At each end of a rover's light bar this part houses one lamp that lights a tunnel's side and roof, so 24 are needed a year. With the rover's middle plane and the top of the bar's 4 mm base plate as zero, a central hood ends at 110 mm and the plate at 200 mm, where it is 92 mm wide; the plate has 5.5 mm holes at 168 mm, 28 mm to either side of the bar's centre line, and at 154 mm on that line may stand a 915 MHz aerial 40 mm across and 15 mm high. At 125 mm, 22 mm behind that line, the head of an M8 mast screw stands on the plate, 13 mm across and 8 mm high. The lamp has a 32 mm body 12 mm deep and a 46 mm flange, looks outward and about 54° up, and gets its 4 mm lead from the hood; the part may reach 300 mm out, water drips on it, and it carries no load but shocks.

The aerial must work through this cover, which rules out metal, and 24 a year won't pay for a mould. So it is a faceted shell with 3 mm walls, sintered in PA12 and painted.

It runs from 110.5 to 262 mm. Its outer facet is the lamp's seat, tilted 36° from level, with a 32.4 mm hole. Up to 200.5 mm the shell stands open on the plate. Beyond the plate's end its chin hangs 24 mm lower and has a floor, which gives the lamp's lead room to bend. Water that gets in collects there, so the floor has a 4 mm drain.

Two 12 mm bosses over the plate's holes take 4.8 mm tapping screws in 3.9 mm pilots, 15 mm deep. They pass the aerial by 5 mm, and the shell's side wall passes the mast screw's head by 1.7 mm. A notch 8 mm wide and 15 mm high in the root lets the lead through from the hood.

The model, in FreeCAD:

```python
"""Hood wing. x runs outward from the rover's middle plane, y is zero on the bar's centre line, and z runs up from the ground:
the top of the bar's base plate lies at z = 696."""

import FreeCAD as App
import Part
from FreeCAD import Vector

PILOT_D = 3.9  # for tapping screws in nylon
BAR_Z = 692
BAR_T = 4
HOOD_Z = BAR_Z + BAR_T
HOOD_Y = 110
HOOD_WALL = 3
CREST_TOP = 771
WING_Y = (HOOD_Y + 0.5, 200, 240, 262)
WING_HALF = (31, 52, 33)
WING_BELT, WING_CHIN, WING_RIDGE, WING_ROOT_Z, WING_SCREW = (688, 696), (245, 672), (214, 731), 716, (168, 28)
LAMP_BODY = 32
LAMP_DEPTH = 12
HOOD_NOTCH = (8, 15)
WING_LAMP_Z = 716
UP, DOWN = Vector(0, 0, 1), Vector(0, 0, -1)


def drill(body, points, direction, d, depth):
    """Holes that go in the given direction from each point."""
    return body.cut([Part.makeCylinder(d / 2, depth, point, direction) for point in points])


def facet(a, b, c):
    """A point and the outward normal of the plane through three corners, which run anticlockwise."""
    return a, (Vector(*b) - Vector(*a)).cross(Vector(*c) - Vector(*a))


def faceted(facets, inset=0):
    """The body inside a list of (point, outward normal), and inside their mirror images in y."""
    body = Part.makeBox(400, 400, 400, Vector(0, -200, 500))
    outside = Part.makeBox(4000, 4000, 2000, Vector(-2000, -2000, 0))
    for (x, y, z), (a, b, c) in facets:
        for side in (1, -1) if abs(b) > 1e-9 else (1,):
            normal = Vector(a, side * b, c)
            normal.normalize()
            place = App.Placement(Vector(x, side * y, z) - normal * inset, App.Rotation(UP, normal))
            body = body.cut(outside.transformed(place.toMatrix()))
    return body


WING_SCREWS = [Vector(WING_SCREW[0], side * WING_SCREW[1], HOOD_Z) for side in (1, -1)]
WING_SLOPE = (WING_Y[3] - WING_RIDGE[0]) / (WING_RIDGE[1] - WING_BELT[1])
WING_FACET = ((WING_Y[3] - WING_SLOPE * (WING_LAMP_Z - WING_BELT[1]), 0, WING_LAMP_Z), (1, 0, WING_SLOPE))


def make_pod(facets, edge, screws, lamp, notch):
    """A faceted shell. Up to x = edge it stands open on the light base; beyond, its chin hangs lower and has a floor."""
    under = Part.makeBox(300, 300, 100, Vector(edge + 0.5 - 300, -150, HOOD_Z - 100))
    hollow = faceted(facets, HOOD_WALL).cut(under.translated(Vector(HOOD_WALL, 0, 0)))
    hollow = drill(hollow, screws, UP, 12, CREST_TOP - HOOD_Z)  # bosses
    floor = WING_CHIN[1] + HOOD_WALL

    pod = faceted(facets).cut(under).cut(hollow)
    at, normal = lamp
    pod = drill(pod, [Vector(*at)], Vector(*normal) * -1, LAMP_BODY + 0.4, LAMP_DEPTH + 1)
    pod = drill(pod, screws, UP, PILOT_D, 15)
    pod = drill(pod, [Vector(edge + 12, 0, floor)], DOWN, 4, HOOD_WALL)  # drain
    width, height = HOOD_NOTCH
    corner = notch - Vector(1.5 * HOOD_WALL, width / 2, 0)
    pod = pod.cut(Part.makeBox(3 * HOOD_WALL, width, height, corner))  # for the lamps' lead
    return pod.removeSplitter()


(root, edge, shoulder, tip), (narrow, wide, end), (low, high) = WING_Y, WING_HALF, WING_BELT
ridge, chin = (WING_RIDGE[0], end, WING_RIDGE[1]), (WING_CHIN[0], end, WING_CHIN[1])
facets = [((root, 0, 0), (-1, 0, 0)), ((tip, 0, 0), (1, 0, 0)), (chin, (0, 0, -1)), WING_FACET,
          (ridge, (WING_ROOT_Z - ridge[2], 0, ridge[0] - root)),  # top
          ((root, narrow, 0), (narrow - wide, shoulder - root, 0)), ((tip, end, 0), (wide - end, tip - shoulder, 0)),  # belt
          facet((tip, end, high), (shoulder, wide, high), ridge), facet((shoulder, wide, high), (root, narrow, HOOD_Z + 12), ridge),
          (chin, (low - chin[2], 0, chin[0] - tip)), facet((shoulder, wide, low), (tip, end, low), chin)]

result = make_pod(facets, edge, WING_SCREWS, WING_FACET, Vector(root, 0, HOOD_Z))
Part.show(result)
```
